- Left half of a rain hood over spray valves.
- Datum: the lower of two M5 threads in the rear face of an upright bracket; x forward, y left, z up.
- Second thread: y = +42 mm, z = +14.
- Right half: meets this one at y = −28.
- Valves under it: one from y = +2 to +52 with its top at z = +17; one from y = −58 to −8 with its top at z = −3. Both lie within 65 mm ahead of the datum.
- The bracket's top edge rises to z = +34 at y = +64.
- A pressure gauge, 56 mm across at y = +94, z = −32, must stay readable.
- Room: a level gauge starts 127 mm ahead, beyond y = +289.
- Sun, rain, copper and sulphur spray; a hand may lean on its end with 50 N.
- Quantity: 25 a year.

A curved shell with bosses inside would need a mould, which 25 a year can't pay for. Printed in PA12 it needs no tool, and nylon stands the spray. Bare PA12 doesn't stand years of sun, which makes it brittle, so the print is lacquered outside and round its edges before it is fitted: a blue two-pack polyurethane over a primer for nylon. Its pigment keeps UV out, and it stands the spray too.

The hood is an arch 132 mm wide over the valves, open below for hoses. It narrows to a closed tip at y = +292. Its lower edge rises on the way and passes just above the gauge, which stays in view.

The wall is about 3 mm. At each screw a boss of 18 mm reaches the bracket and leaves 8 mm of nylon under the sunk head. Leaning on the tip with 50 N puts about 300 N on each screw, or 8 MPa on the hole's wall. A gap of 0.4 mm to the other half takes up the print's spread and the lacquer, which is under 0.1 mm on each edge.

The part in CadQuery (millimetres):

```python
"""Blue hood left. The brief's datum lies at x = -35, y = 228, z = 1328 here; the axes point the same ways."""

import cadquery as cq

CLEAR = {3: 3.4, 4: 4.5, 5: 5.5, 6: 6.6, 8: 9, 10: 11, 12: 13.5, 16: 17.5}  # clearance holes by thread
STAND_TOP = 1185
VALVE_X = -205
HOOD_AXIS, HOOD_WALL, HOOD_SPLIT = -170, 2.5, 200
BLUE_SCREWS = [(270, 1342), (228, 1328), (172, 1308), (132, 1294)]
BLUE_ROWS = [(-520, 26, 1396, 1428), (-440, 45, 1366, 1426), (-330, 59, 1330, 1419), (-235, 66, 1296, 1426), (-150, 66, 1266, 1398), (-70, 63, 1238, 1362), (0, 56, 1212, 1314), (48, 36, 1200, 1268)]  # -y, half width, rim, crown
TANK_Y = 590
TANK_Z = 1010
TANK_H = 520


def drill(d, depth, x, mouths):
    """Holes from their mouths at x along -X."""
    return cq.Workplane("YZ", origin=(x, 0, 0)).pushPoints(mouths).circle(d / 2).extrude(-depth)


def hood_body(wall):
    """A loft of arches along y, open below; with wall, the room inside."""
    arches = []
    for k, (u, half, rim, crown) in enumerate(BLUE_ROWS):
        y = -u + 2 * wall * ((k == len(BLUE_ROWS) - 1) - (k == 0))
        w, low, top = half - 1.1 * wall, rim - 3 * wall, crown - 1.3 * wall
        points = [(w * a, low + (top - low) * b) for a, b in ((-1, 0), (-0.92, 0.48), (-0.6, 0.86), (0, 1), (0.6, 0.86), (0.92, 0.48), (1, 0))]
        arches.append(cq.Workplane("XZ", origin=(0, y, 0)).spline(points, parameters=list(range(7))).close().val())
    return cq.Workplane(obj=cq.Solid.makeLoft(arches))


y0 = HOOD_SPLIT + 0.2
y1 = TANK_Y

face, screws = VALVE_X - HOOD_AXIS, [(y, z) for y, z in BLUE_SCREWS if y0 < y < y1]
room = hood_body(HOOD_WALL).cut(drill(18, 50, face, screws))
bounds = cq.Workplane("XY", origin=(-100, y0, STAND_TOP)).box(200, y1 - y0, TANK_Z + TANK_H - STAND_TOP, centered=False)
hood = (
    hood_body(0)
    .cut(room)
    .intersect(bounds)
    .cut(drill(CLEAR[5], 50, face, screws))
    .cut(drill(11, 50, face - 8, screws))
)

result = hood  # as printed; the lacquer that keeps the sun off is not drawn
```
